The battery of a cleaning robot draws out through its tail. The opening needs a door, which also holds the rear-looking sensors.

Heights are from the floor, widths from the centre line:
- opening in the covers: ±154 mm, from 94 to 259 high, corners of radius 6;
- below it, the window of the charging contacts, ±46.5 mm, which runs up into the opening; the contacts' block ends 90 high;
- four pillars with M5 threads behind it, at ±145 mm, 125 and 235 high, their ends in one upright plane;
- the covers' outer face round the opening, which bows and leans: it lies 1 mm outside that plane at the upper corners, 3 mm at the lower ones, 5 mm at the middle of the top edge and 6 mm beside the contacts' window;
- two distance sensors with upright oval bodies 21 × 55 mm, centred at ±70, 170 high;
- one round infrared receiver, 19 mm across, on the centre line, 130 high;
- the sensors are stuck on from behind by their ears, and look out through the door.

Technicians open it with a hand tool every few months. It is wiped with disinfectant. Sixty are needed each year.

The pillars' ends lie in one plane, so the door can be a flat plate: 3 mm ASA, cut on a router. A laser would melt its edges and give off hydrogen cyanide. The covers round it are not flat: the door stands 2 mm proud of them at the upper corners, and lies up to 3 mm deep elsewhere. A formed door would sit flush but need a form, and these small steps don't pay for one.

The plate measures 307 × 164 mm with 6 mm corners, which leaves a seam of 0.5 mm round it in the opening. Only over the contacts' window is the gap wider: 4.5 mm, down to their block. Four 5.5 mm holes match the pillars. They lie 8.5 mm from the side edges, and each keeps almost 6 mm of material outside it. As the door opens only every few months, screws will do, and there is no hinge or latch to clean round.

The sensor windows are two upright ovals of 22 × 56 mm and a 20 mm hole, each 0.5 mm clear of its sensor all round. The ears stick to the plain back of the plate, so the sensors come away with the door.

CAD program (build123d, mm):

```python
"""Battery door, drawn lying flat: x from the centre line, y up from the floor, z outward from its back."""

from build123d import *

WALL = 3
SEAM = 0.5
DOOR_HALF = 154
DOOR_Z = (94, 259)
REAR_SONARS = [(-70, 170), (70, 170)]
RECEIVER_AT = (0, 130)
RECEIVER_D = 20
SONAR_SIZE = (22, 56)
FRAME_Y = 145
CLEAR = {2: 2.4, 2.5: 2.9, 3: 3.4, 4: 4.5, 5: 5.5, 6: 6.6, 8: 9}  # clearance hole for each screw
ADD = Mode.ADD
CUT = Mode.SUBTRACT
TOP = Plane.XY
SIDE = Plane.XZ  # sketches in (x, z); the features below measure along +y
FAR = 1600


def grid(us, vs):
    return [(u, v) for u in us for v in vs]


def square(du, dv, centre=(0, 0)):
    return grid((centre[0] - du / 2, centre[0] + du / 2), (centre[1] - dv / 2, centre[1] + dv / 2))


def outline(*corners):
    """A sketch through corners (u, v), or (u, v, radius) where they are rounded."""
    with BuildSketch() as sketch:
        with BuildLine():
            Polyline(*[c[:2] for c in corners], close=True)
        make_face()
        for u, v, radius in (c for c in corners if len(c) > 2 and c[2]):
            fillet(sketch.vertices().sort_by_distance((u, v, 0))[0], radius)
    return sketch.face()


def frame(u0, u1, v0, v1, radius=0):
    return outline((u0, v0, radius), (u1, v0, radius), (u1, v1, radius), (u0, v1, radius))


def oval(centre, du, dv):
    with BuildSketch() as sketch:
        with Locations(centre):
            Circle(du / 2) if du == dv else SlotOverall(max(du, dv), min(du, dv), rotation=90 * (dv > du))
    return sketch.face()


def level(on, at):
    return on.offset(-at if on is SIDE else at)


def prism(sketch, start, end, on=TOP, mode=ADD):
    """Extrudes a sketch from start to end along the plane's axis."""
    way = level(on, end).origin - level(on, start).origin
    extrude(level(on, start) * sketch, amount=way.length, dir=way.normalized(), mode=mode)


def block(x0, x1, y0, y1, z0, z1, radius=0, mode=ADD):
    prism(frame(x0, x1, y0, y1, radius), z0, z1, mode=mode)


def rods(points, diameter, start, end, on=TOP, mode=ADD):
    with Locations(*[level(on, (start + end) / 2).location * Pos(*p) for p in points]):
        Cylinder(diameter / 2, abs(end - start), mode=mode)


def holes(points, diameter, start=-FAR, end=FAR, on=TOP):
    rods(points, diameter, start, end, on, CUT)


DOOR_SCREWS = square(2 * FRAME_Y, 110, (0, 180))

with BuildPart() as part:
    block(SEAM - DOOR_HALF, DOOR_HALF - SEAM, DOOR_Z[0] + SEAM, DOOR_Z[1] - SEAM, 0, WALL, 6)
    holes(DOOR_SCREWS, CLEAR[5])
    holes([RECEIVER_AT], RECEIVER_D)
    for at in REAR_SONARS:
        prism(oval(at, *SONAR_SIZE), 0, WALL, mode=CUT)

result = part.part
```
